A camera looks out sideways through the left of a robot's head, a curved 3 mm ABS shell. It goes in from inside and needs a firm, drip-proof seat there.

- Datum: robot centre on the floor; x to its left, front -y. Camera axis level along x, at y 14, z 1203.
- Lens front at x 213, 68 mm ahead of the camera's flange.
- Barrel up to 28 mm across; the shell's hole is 29.
- The flange has two holes for M3 screws, 24 mm ahead of and behind the axis.
- O-ring, 30 mm bore, 2 mm cord, under the flange.
- The shell's outer skin is at x 182.6 on the axis, 173.5 at 20 mm above, 188.8 at 20 below, 189.2 at 31 ahead and 172.8 at 31 behind.
- Camera 110 g, jolts of 3 g; it may be exchanged.
- 20 a year.

The lens position fixes the seat: 213 less 68 puts the flange at x 145, well inside a wall that slants in two directions. The mount is the solid between that flat and the shell, some 34 mm thick on the axis.

Printed PA12 gives the slanted face to match, with 0.2 mm for glue, and needs no machining from a thick block. Glue is ample for a 110 g camera, which pulls with about 3 N in a jolt.

In outline it is a rounded slot, 62 × 40 mm, laid fore and aft along the line of the screws. A 29 mm bore continues the shell's hole. Round it a seat 34.2 mm across and 1.5 mm deep squeezes the O-ring by a quarter once the flange is down. The camera may be exchanged, so the screws go into heat-set M3 inserts, with 5 mm of nylon beyond each hole.

CAD program (FreeCAD, mm):

```python
"""Left ear mount."""

import math
import FreeCAD as App
import Part
from FreeCAD import Vector

INSERT_L = {3: 4, 4: 6, 5: 8}
WALL = 3
BOND = 0.2
FACE_TILT, FACE_Y, FACE_Z = 23, -110, 1145
HEAD_W, HEAD_TOP, HEAD_CHIN, HEAD_WIDEST = 202, 185, -184, -20  # half width; brow, chin and widest line
HEAD_FULL = (2.9, 2.45)  # how square the outline is above and below the widest line
HEAD_SEAM = 45
HEAD_DEPTH, HEAD_BULGE, HEAD_BACK_IN, HEAD_JAW_IN = 240, 205, 118, 26
EAR_Y = 14
EAR_Z = 1203
EAR_HOLE_D = 29
EAR_SEAT = 145
EAR_SCREW = 24
EAR_RING_SEAT = (34.2, 1.5)
FACE = App.Placement(Vector(0, FACE_Y, FACE_Z), App.Rotation(Vector(1, 0, 0), 90 - FACE_TILT))  # x to the right, y up the face, z out of it


def head_point(turn, depth, narrower=0.0, jaw=0.0):
    """A point of the head's outline that far behind the face, narrower all round and more so at the jaw."""
    c, s = math.cos(turn), math.sin(turn)
    high, n = (HEAD_TOP - HEAD_WIDEST, HEAD_FULL[0]) if s >= 0 else (HEAD_WIDEST - HEAD_CHIN - jaw, HEAD_FULL[1])
    r = (abs(c) ** n + abs(s) ** n) ** (-1 / n)
    return Vector((HEAD_W - narrower) * r * c, HEAD_WIDEST + (high - narrower) * r * s, -depth)


def skull(depth):
    """Depth, narrowing and jaw of the back of the head."""
    f = (depth - HEAD_SEAM) / HEAD_BULGE
    return depth, HEAD_BACK_IN * (1 - (1 - abs(f) ** 3) ** (1 / 2.2)) + f * HEAD_BULGE * math.tan(math.radians(2)), HEAD_JAW_IN * math.sin(1.8 * f) ** 2


def head_curve(depth, inset):
    """The outline that lies inset under the skull at that depth."""
    points = []
    for turn in (math.pi * (k / 24 - 0.5) for k in range(48)):
        d = depth
        for _ in range(6):
            along = head_point(turn + 0.01, *skull(d)) - head_point(turn - 0.01, *skull(d))
            rearward = head_point(turn, *skull(d + 0.1)) - head_point(turn, *skull(d - 0.1))
            p = head_point(turn, *skull(d)) + along.cross(rearward).normalize() * inset
            d += depth + p.z
        points.append(Vector(p.x, p.y, -depth))
    curve = Part.BSplineCurve()
    curve.interpolate(Points=points, PeriodicFlag=True, Parameters=[float(k) for k in range(49)])
    return Part.Wire([curve.toShape()])


def head_back_body(inset=0.0):
    """The solid back of the head, run on past the seam; with an inset, the room inside it."""
    first, last = HEAD_SEAM - 8 - inset, HEAD_DEPTH - inset
    curves = [head_curve(first + (last - first) * math.sin(1.2 * k / 21) / math.sin(1.2), inset) for k in range(22)]
    return Part.makeLoft(curves, True, False, False, 8)


def rod(d, place, z0, z1):
    """A cylinder along the z of a place."""
    return Part.makeCylinder(d / 2, z1 - z0, Vector(0, 0, z0)).transformed(place.toMatrix())


def insert_hole(d, place):
    """The hole for a heat-set insert, with room under it for the screw's tip."""
    return rod(d + 1, place, 0, INSERT_L[d] + 2.5)


EAR = App.Placement(Vector(EAR_SEAT, EAR_Y, EAR_Z), App.Rotation(Vector(0, 1, 0), 90))


def skull_room(inset):
    """The back of the head where it stands on the robot."""
    return head_back_body(inset).transformed(FACE.toMatrix())


def ear_mount():
    """Bonded inside the head; seats an ear camera and its O-ring."""
    r = 40 / 2
    y = (2 * EAR_SCREW + 14) / 2 - r
    slot = Part.Wire([
        Part.LineSegment(Vector(r, -y, 0), Vector(r, y, 0)).toShape(),
        Part.Arc(Vector(r, y, 0), Vector(0, y + r, 0), Vector(-r, y, 0)).toShape(),
        Part.LineSegment(Vector(-r, y, 0), Vector(-r, -y, 0)).toShape(),
        Part.Arc(Vector(-r, -y, 0), Vector(0, -y - r, 0), Vector(r, -y, 0)).toShape(),
    ])
    mount = Part.Face(slot).extrude(Vector(0, 0, 60)).transformed(EAR.toMatrix())
    mount = mount.common(skull_room(WALL + BOND))
    mount = mount.cut(rod(EAR_HOLE_D, EAR, -1, 70))
    mount = mount.cut(rod(EAR_RING_SEAT[0], EAR, -1, EAR_RING_SEAT[1]))
    for s in (1, -1):
        mount = mount.cut(insert_hole(3, EAR * App.Placement(Vector(0, s * EAR_SCREW, 0), App.Rotation())))
    return mount


result = ear_mount()
Part.show(result)
```
